This piece joins a microphone mount to its stand: it takes a 5/8-27 stand thread, at least 8 mm deep and square to the tilt axis, and swings at least 180 degrees about a 3 mm lug with a disc of 12 mm radius that narrows to 11 mm at 29.5 mm from the axis. On the axis lie an M5 bolt, a friction washer of 23 × 0.5 mm on each face of the lug, on one side a nut with an 18 mm cap on a 12.9 mm square key (corners 3 mm, 3.1 mm long) that presses on its washer, and on the other side a 14 mm disc spring under the knob. The bolt pulls with 800 N and the joint holds 1.5 N m; 4,000 are needed a year.

A fork, a neck and a threaded cup in one piece suit die-cast zinc. The dies part in the plane through the tilt axis, with 1 degree of draft; slot, window and threads are cut afterwards.

The slot is 4.5 mm wide for a 4 mm stack, with the spare 0.5 mm on the nut's side. The nut's key does the squeezing, so no cheek has to bend. The slot's floor, 14 mm from the axis, clears the lug's disc by 2 mm.

The front cheek has a 13 mm square window and an 18.5 mm recess, which leaves the cap 0.6 mm to move in as the washers wear. A 14.5 mm spot face centres the spring on the other cheek.

The stand thread is 30 mm from the axis, tapped 12 mm deep in a hole 14 mm deep, with 5.8 mm of dome above it. A pocket cores out the neck; 1.5 N m there gives about 14 MPa.

The model, in FreeCAD:

```python
"""Socket."""

import FreeCAD as App
import Part
from FreeCAD import Vector
from math import radians, sqrt, tan

CLEAR = {1.6: 1.8, 2: 2.4, 2.5: 2.7, 5: 5.5}
DISC_R = 12
LUG_T = 3
FORK_W = 11
NECK_W = 11
FORK_FLOOR = 14
FRICTION_T = 0.5
DRAFT = 1
STAND_Y, FLANGE_R, DOME_R, DOME_X = 30, 15, 12.5, 1.8
STAND_D = 15.875
STAND_TAP = 12
STAND_DRILL = 15
STAND_DEEP = 14
POCKET_Y, POCKET_L, POCKET_W, POCKET_DEEP, CAST_R = 18.2, 6.5, 4, 7.5, 0.6
CAP_D = 18
CAP_H = 2.9
CAP_PLAY = 0.5
CAP_Z = 5.1
TAKE_UP = 0.6
FORK_PLAY = 0.5
KEY_W = 13
KEY_R = 3
SPOT_D = 14.5
SPOT_Z = 5.1
STACK_Z = LUG_T / 2 + FRICTION_T  # from the middle of the lug to the outside of a friction washer
FORK_GAP = 2 * STACK_Z + FORK_PLAY

X, Y, Z = Vector(1, 0, 0), Vector(0, 1, 0), Vector(0, 0, 1)


def polygon_face(points):
    return Part.Face(Part.makePolygon(points + points[:1]))


def socket_blank():
    """The outside of the socket as cast, parted at x = 0."""
    face, lean = -NECK_W / 2, tan(radians(DRAFT))
    neck_top = STAND_Y - DOME_R + 4
    neck_foot = sqrt(DISC_R**2 - face**2)
    bottom = -FORK_W / 2
    top_right = Vector(-face, neck_top, bottom)
    top_left = Vector(face, neck_top, bottom)
    foot_left = Vector(face, neck_foot, bottom)
    foot_right = Vector(-face, neck_foot, bottom)
    outline = Part.Wire([
        Part.LineSegment(top_right, top_left).toShape(),
        Part.LineSegment(top_left, foot_left).toShape(),
        Part.Arc(foot_left, Vector(0, -DISC_R, bottom), foot_right).toShape(),
        Part.LineSegment(foot_right, top_right).toShape(),
    ])
    blank = Part.Face(outline).extrude(Z * FORK_W)
    edge = FORK_W / 2 - 20 * lean
    section = [(20, edge), (0, FORK_W / 2), (-20, edge), (-20, -edge), (0, -FORK_W / 2), (20, -edge)]
    drafted = polygon_face([Vector(x, -STAND_Y, z) for x, z in section]).extrude(Y * (2 * STAND_Y))
    blank = blank.common(drafted)

    rim = Vector(face, STAND_Y + FLANGE_R + face * lean, 0)
    root = Vector(0, STAND_Y + DOME_R + DOME_X * lean, 0)
    back = Vector(face, STAND_Y, 0)
    tip = Vector(DOME_X + DOME_R, STAND_Y, 0)
    dome_middle = Vector(DOME_X + DOME_R * sqrt(0.5), STAND_Y + DOME_R * sqrt(0.5), 0)
    dome_end = Vector(DOME_X, STAND_Y + DOME_R, 0)
    flange = Vector(0, STAND_Y + FLANGE_R, 0)
    profile = Part.Wire([
        Part.LineSegment(back, tip).toShape(),
        Part.Arc(tip, dome_middle, dome_end).toShape(),
        Part.LineSegment(dome_end, root).toShape(),
        Part.LineSegment(root, flange).toShape(),
        Part.LineSegment(flange, rim).toShape(),
        Part.LineSegment(rim, back).toShape(),
    ])
    cup = Part.Face(profile).revolve(Vector(0, STAND_Y, 0), X, 360)
    for corner, radius in ((rim, CAST_R), (root, 1)):
        circles = [
            e for e in cup.Edges
            if len(e.Vertexes) == 1 and e.Vertexes[0].Point.distanceToPoint(corner) < 1e-4
        ]
        cup = cup.makeFillet(radius, circles)

    def in_corner(e):
        middle = e.valueAt((e.FirstParameter + e.LastParameter) / 2)
        return (
            middle.x > 0
            and FORK_FLOOR < middle.y < STAND_Y - DOME_R / 2
            and not isinstance(e.Curve, (Part.Line, Part.LineSegment))
        )

    blank = blank.fuse(cup)
    return blank.makeFillet(CAST_R, [e for e in blank.Edges if in_corner(e)])


def neck_pocket():
    """Cores out the neck from the stand's side"""
    face = -NECK_W / 2
    floor = face + POCKET_DEEP
    wide = POCKET_W / 2
    narrow = wide - POCKET_DEEP * tan(radians(3 * DRAFT))
    end_z = (POCKET_L - POCKET_W) / 2
    middle = polygon_face([
        Vector(face, POCKET_Y - wide, -end_z),
        Vector(floor, POCKET_Y - narrow, -end_z),
        Vector(floor, POCKET_Y + narrow, -end_z),
        Vector(face, POCKET_Y + wide, -end_z),
    ]).extrude(Z * (2 * end_z))
    # half a cone rounds each end
    end = polygon_face([
        Vector(face, POCKET_Y, end_z),
        Vector(floor, POCKET_Y, end_z),
        Vector(floor, POCKET_Y + narrow, end_z),
        Vector(face, POCKET_Y + wide, end_z),
    ]).revolve(Vector(0, POCKET_Y, end_z), X, 180)
    other_end = end.copy()
    other_end.rotate(Vector(0, POCKET_Y, 0), X, 180)
    pocket = middle.multiFuse([end, other_end]).removeSplitter()
    return pocket.makeFillet(CAST_R, [e for e in pocket.Edges if e.BoundBox.XMin > floor - 0.01])


fork = Part.makeBox(
    3 * DISC_R, 3 * DISC_R, FORK_GAP,
    Vector(-1.5 * DISC_R, FORK_FLOOR - 3 * DISC_R, (FORK_PLAY - FORK_GAP) / 2),
)
pivot = Part.makeCylinder(CLEAR[5] / 2, 2 * FORK_W, Vector(0, 0, -FORK_W))
# keys the pivot nut
key = Part.makeBox(KEY_W, KEY_W, FORK_W, Vector(-KEY_W / 2, -KEY_W / 2, 0))
key = key.makeFillet(KEY_R, [e for e in key.Edges if e.BoundBox.ZLength > FORK_W / 2])
cap = Part.makeCylinder((CAP_D + CAP_PLAY) / 2, CAP_H, Vector(0, 0, CAP_Z - TAKE_UP))
# seats and centres the disc spring
spot = Part.makeCylinder(SPOT_D / 2, 1, Vector(0, 0, -SPOT_Z - 1))
stand = Vector(-NECK_W / 2, STAND_Y, 0)

socket = socket_blank()
for tool in (
    neck_pocket(),
    fork,
    pivot,
    key,
    cap,
    spot,
    Part.makeCylinder(STAND_D / 2, STAND_TAP, stand, X),
    Part.makeCylinder(STAND_DRILL / 2, STAND_DEEP, stand, X),
):
    socket = socket.cut(tool)

result = socket.removeSplitter()
Part.show(result)
```
